The foot of a walking robot rolls on an ankle cross, and this part links the two. Datum is the point where the roll axis (fore and aft) meets the pitch axis.

On the roll axis it holds:
- a 65 × 7 mm ball bearing, 39 to 46 mm ahead
- a 66 × 8 mm crossed roller bearing, 48 to 56 mm behind
- an 85 mm gear ring with its 102 mm cover, which closes the housing 91 mm behind

The cross between them reaches 42 mm to each side, 27 ahead and 44 behind, and down 27 mm at its sides and 29 in the middle. The shank's fork arms stand 43 mm either side of the middle, with ends of 51 mm radius about the pitch axis. The foot's sensor plate bolts on 62 mm below the datum, centred by an 18 mm pilot. The bracket of the roll axis's probes bolts to the front face, 47 mm ahead, by two M3 screws 16 mm apart and 52 mm below the datum.

Roll is 20 degrees each way. A hard landing on the toe brings 1,570 N and 220 N m. Four a year.

The shank's fork sets the shape. The gear's barrel is 102 mm wide and cannot pass between arms 86 mm apart, so it begins 53 mm behind the pitch axis, just past the arms' 51 mm radius. The neck ahead of it has a radius of 41 mm and fits between them.

The base is 42 mm wide. Rolled 20 degrees, its corner swings to 62 sin 20° + 21 cos 20° = 41 mm, inside the arms' 43. The bridge lies 44 mm below the axis, and the rolled cross comes down to about 40.

Four M5 hold the sensor plate, in rows 84 mm apart. A toe landing of 220 N m pulls 2.6 kN on a row, or 1.3 kN a screw. A dowel and the pilot locate it.

I mill the yoke from a 7075 block and bore the seats after the fork is cut, so that released stress does not move them out of line.

CAD program (build123d, mm):

```python
"""Foot yoke. Gear barrel at the heel and bearing ring in front, on a narrow base that clears the shank's fork."""

from collections import namedtuple
from math import cos, hypot, radians, sin
from build123d import *

LEAD_IN = 0.5
FINE_NIP = 0.006
END_FLOAT = 0.3  # behind the second bearing of a shaft or fork
GAP = 1  # between pieces that pass each other
DEEP_R = 10.5
POCKET_R = 6.5
PITCH = {3: 0.5, 4: 0.7, 5: 0.8, 6: 1, 8: 1.25, 16: 2}
DOWEL_D = 4
DOWEL_SUNK = 6


class Bearing(namedtuple("Bearing", "name bore split outside width grams")):
    """A bearing is pressed by its inner ring only; its outer ring slides in an H6 seat."""

    @property
    def journal(self):
        return self.bore + FINE_NIP

    @property
    def seat(self):
        return self.outside


ROLLER = Bearing("crossed roller bearing CRBS 508, 50 x 66 x 8, sealed", 50, 57, 66, 8, 84)
IDLER = Bearing("ball bearing 6810-2Z C3, 50 x 65 x 7", 50, 55, 65, 7, 52)
LIP = 5
RING_W = 12
BEARING_Z = 4
FLOOR_Z = 17
BARREL_Z = 47
SHOULDER_Z = BEARING_Z + ROLLER.width
RETAINER_PCD = 73
RETAINER_ROOM = 81
RETAINER_NIP = 0.15
RETAINER_THREAD = 5


class Gear(namedtuple("Gear", "kind size ratio rated peak d bore ring_w pcd screws barrel_r cover_pcd lift grams")):
    """A flat strain wave gear of the wide kind with two ball rows (FR), and its barrel. It stands further out than size 25 by lift."""

    @property
    def rise(self):
        """How much further out its cover stands than that of size 25."""
        return self.lift + 2 * (self.ring_w - RING_W)

    @property
    def ring_holes(self):
        return bolt_circle(self.pcd, self.screws)

    @property
    def cover_holes(self):
        return bolt_circle(self.cover_pcd, self.screws, 180 / self.screws)

    def piece(self, name):
        return f"{self.kind} {name}".strip().capitalize()


GEAR = Gear("", 25, 160, 67, 135, 85, 63, RING_W, 75, 6, 51, 94, 0, (205, 230, 30, 185))
BARREL_R = GEAR.barrel_r
ANKLE_Y = 44
FOOT_RING_R, FOOT_RING_Y, FOOT_NECK_R, FOOT_BARREL_Y = 37, (-47, -37), 41, 53
FOOT_STEM = 21
FOOT_BRIDGE = -44
FOOT_BASE = -62
BRIDGE_POCKET, BRIDGE_DIP = (-15, 15, -24, 36), 12  # under the cross
PLATE_SCREWS = (16, 42)
PLATE_PILOT_D = 18
PLATE_PILOT_H = 2
YOKE_DOWEL = (0, -30)
BRACKET_SCREWS = [(-8, -52), (8, -52)]


def side_plane(x):
    """Sketch in (y, z); it faces +x."""
    return Plane.YZ.offset(x)


def front_plane(y):
    """Sketch in (x, z); it faces -y."""
    return Plane.XZ.offset(-y)


def level(z):
    return Plane.XY.offset(z)


def facing(origin, way, x_dir=(0, 0, 1)):
    return Plane(origin, x_dir=x_dir, z_dir=way)


def under(z):
    return facing((0, 0, z), (0, 0, -1), (1, 0, 0))


def polar(r, angle):
    return r * cos(radians(angle)), r * sin(radians(angle))


def bolt_circle(d, count, first=0):
    return [polar(d / 2, first + 360 * k / count) for k in range(count)]


def four(x, y):
    return [(x, y), (-x, y), (-x, -y), (x, -y)]


def both_sides(half):
    """A list of places, followed by its mirror image in x."""
    return [*half, *[(-x, *rest) for x, *rest in reversed(half)]]


def corner_at(sketch, spot):
    return min(sketch.vertices(), key=lambda v: hypot(v.X - spot[0], v.Y - spot[1]))


def anticlockwise(points):
    area = sum(a[0] * b[1] - a[1] * b[0] for a, b in zip(points, points[1:] + points[:1]))
    return points if area > 0 else points[::-1]


def outline(plane, corners, discs=(), blend=0):
    """A polygon of (u, v) or (u, v, radius), joined with discs (u, v, r); blend rounds its hollow corners."""
    with BuildSketch(plane) as sketch:
        Polygon(*anticlockwise([c[:2] for c in corners]), align=None)
        for corner in corners:
            if len(corner) > 2:
                fillet(corner_at(sketch, corner), corner[2])
        for u, v, r in discs:
            with Locations((u, v)):
                Circle(r)
        if blend:
            face = sketch.face()
            hollow = [v for v in sketch.vertices() if sum(face.is_inside((v.X + du, v.Y + dv, 0)) for du, dv in bolt_circle(0.2, 72, 1)) > 38]
            fillet(hollow, blend)
    return sketch.sketch


def patch(plane, u0, u1, v0, v1, radius=0):
    """A rectangle between its limits."""
    return outline(plane, [(u, v, radius) if radius else (u, v) for u, v in ((u0, v0), (u1, v0), (u1, v1), (u0, v1))])


def cut(sketch, amount, both=False):
    extrude(sketch, amount, both=both, mode=Mode.SUBTRACT)


def drill(face, spots, d, depth):
    with Locations(*[face.location * Pos(*spot) for spot in spots]):
        Cylinder(d / 2, depth, align=(Align.CENTER, Align.CENTER, Align.MAX), mode=Mode.SUBTRACT)


def tap(face, spots, size, engaged):
    """Blind threads that run three pitches past the screw's tip."""
    drill(face, spots, size, engaged + 3 * PITCH[size])


def bore(face, d, depth):
    """A seat with its lead-in."""
    drill(face, [(0, 0)], d, depth)
    with Locations(face.location):
        Cone(d / 2, d / 2 + LEAD_IN, LEAD_IN, align=(Align.CENTER, Align.CENTER, Align.MAX), mode=Mode.SUBTRACT)


RETAINER_HOLES = bolt_circle(RETAINER_PCD, 6)
CENTRE = [(0, 0)]


def gear_barrel(stage, gear=GEAR):
    """A link's room for a gear: ring seat, bearing seat with its shoulder, and the threads of retainer and cover."""
    mouth, floor = stage.offset(BARREL_Z + gear.rise), SHOULDER_Z - RETAINER_NIP
    bore(mouth, gear.d, BARREL_Z + gear.rise - FLOOR_Z - gear.lift)
    drill(mouth, CENTRE, RETAINER_ROOM, BARREL_Z + gear.rise - floor)
    bore(stage.offset(floor), ROLLER.seat, floor - BEARING_Z)
    drill(stage.offset(BEARING_Z), CENTRE, ROLLER.outside - LIP, BEARING_Z)
    tap(stage.offset(floor), RETAINER_HOLES, 3, RETAINER_THREAD)
    tap(mouth, gear.cover_holes, 4, 8)


HEEL_STAGE = facing((0, ANKLE_Y, 0), (0, 1, 0))

stem, back, inside = both_sides([(FOOT_STEM, FOOT_BASE), (FOOT_STEM, 0)]), ANKLE_Y + BARREL_Z, ANKLE_Y + GAP
with BuildPart() as yoke:
    for y0, y1, r in ((FOOT_RING_Y[0], inside, FOOT_RING_R), (inside, FOOT_BARREL_Y, FOOT_NECK_R), (FOOT_BARREL_Y, back, BARREL_R)):
        extrude(outline(front_plane(y1), stem, [(0, 0, r)], DEEP_R), y1 - y0)
    cut(patch(side_plane(0), FOOT_RING_Y[1], inside, FOOT_BRIDGE, 2 * BARREL_R, POCKET_R), BARREL_R, both=True)
    cut(outline(side_plane(0), [(FOOT_BARREL_Y, FOOT_BASE), (back, FOOT_BASE), (back, -BARREL_R - GAP)]), BARREL_R, both=True)
    cut(patch(level(FOOT_BRIDGE), *BRIDGE_POCKET, DEEP_R), -BRIDGE_DIP)
    gear_barrel(HEEL_STAGE)
    bore(front_plane(FOOT_RING_Y[0]), IDLER.seat, IDLER.width + GAP + END_FLOAT)
    drill(front_plane(FOOT_RING_Y[0]), CENTRE, IDLER.outside - LIP, FOOT_RING_Y[1] - FOOT_RING_Y[0])
    bore(under(FOOT_BASE), PLATE_PILOT_D, PLATE_PILOT_H + GAP)
    tap(under(FOOT_BASE), four(*PLATE_SCREWS), 5, 12)
    drill(level(FOOT_BASE + DOWEL_SUNK + GAP), [YOKE_DOWEL], DOWEL_D - 0.01, DOWEL_SUNK + GAP)
    tap(front_plane(FOOT_RING_Y[0]), BRACKET_SCREWS, 3, 5)

result = yoke.part
```
